The rear half of a sliding seat hangs on this bar; 20 a year are needed. Two 3 mm steel brackets, outer faces 406 mm apart, hold its ends, and wooden sides lie flat against those faces. Beneath it runs a 350 mm profile rail, 15 mm wide, with M4 screws at 60 mm pitch, the first pair 30 mm from the middle; it must be set parallel to a second rail 260 mm ahead. A cushion board rests on top, with M6 threads at ±150 mm, 21 mm behind the rail's line. An upward-facing proximity switch of 2 mm range, 7 mm below the bar, must find steel 42 mm left of centre and 23 mm ahead of that line when the seat is centred. With the seat slid out, half of a 100 kg sitter bears 262 mm beyond the last carriage: 128 N m.

A sawn length of bright S235 flat, 60 × 10 mm, is nearly finished as bought. It is 405 mm long, so each end stops half a millimetre inside the bracket's outer face and the wood still lies flat after welding.

Welding pulls the bar out of true, so the rail's seat is milled afterwards, 1 mm deep. At 17 mm it is 2 mm wider than the rail, which leaves play to set the rail parallel to the other one. Six M4 threads go through the remaining 9 mm. Taking that thickness throughout and a 4 mm hole off the width, the section has 56 × 9² / 6 = 756 mm³. 128 N m then gives 170 MPa, below the steel's 235 MPa even without the rail's stiffness.

Two 7 mm holes pass the cushion's screws. An M6 thread takes a screw whose head is the switch's target. The bar is powder coated with its rail seat masked.

The model, in FreeCAD:

```python
"""Rear cross bar."""

import FreeCAD as App
import Part
from FreeCAD import Vector

SIDES = (1, -1)  # left, right
UP = Vector(0, 0, 1)
RAIL_Y = (-130, 130)
RAIL_L = 350
RAIL_PITCH = 60
BAR_W, BAR_T, RAIL_SEAT, RAIL_SEAT_W = 60, 10, 1, 17  # the seats are milled after welding
SENSOR_AT = (42, 107)
FRAME_X = 203
CUSHION_SCREW_X, SEAT_SCREW_Y = 150, 21


def bore(at, way, d, depth):
    """A drilled hole."""
    return Part.makeCylinder(d / 2, depth, Vector(*at), way)


def tapped(at, way, d, depth):
    """A drilled hole. d and depth are the thread's."""
    return bore(at, way, d, depth)


BAR_L = 2 * FRAME_X - 1
RAIL_SCREWS = [(k + 0.5) * RAIL_PITCH for k in range(-3, 3)]


def cross_bar_holes():
    holes = [tapped((x, 0, RAIL_SEAT), UP, 4, BAR_T - RAIL_SEAT) for x in RAIL_SCREWS]
    holes += [bore((s * CUSHION_SCREW_X, SEAT_SCREW_Y, 0), UP, 7, BAR_T) for s in SIDES]
    return holes + [tapped((SENSOR_AT[0], SENSOR_AT[1] - RAIL_Y[1], 0), UP, 6, BAR_T)]


def rail_seat():
    """The front rail lies against its seat's rear shoulder; the rear rail has play, and is set parallel to it."""
    length = RAIL_L + 14
    seat = Part.makeBox(length, RAIL_SEAT_W, RAIL_SEAT, Vector(-length / 2, -RAIL_SEAT_W / 2, 0))
    corners = [e for e in seat.Edges if e.BoundBox.ZLength > RAIL_SEAT / 2]
    return seat.makeFillet(6, corners)


part = Part.makeBox(BAR_L, BAR_W, BAR_T, Vector(-BAR_L / 2, -BAR_W / 2, 0))
part = part.cut(rail_seat())
part = part.cut(cross_bar_holes())

result = part
Part.show(result)
```
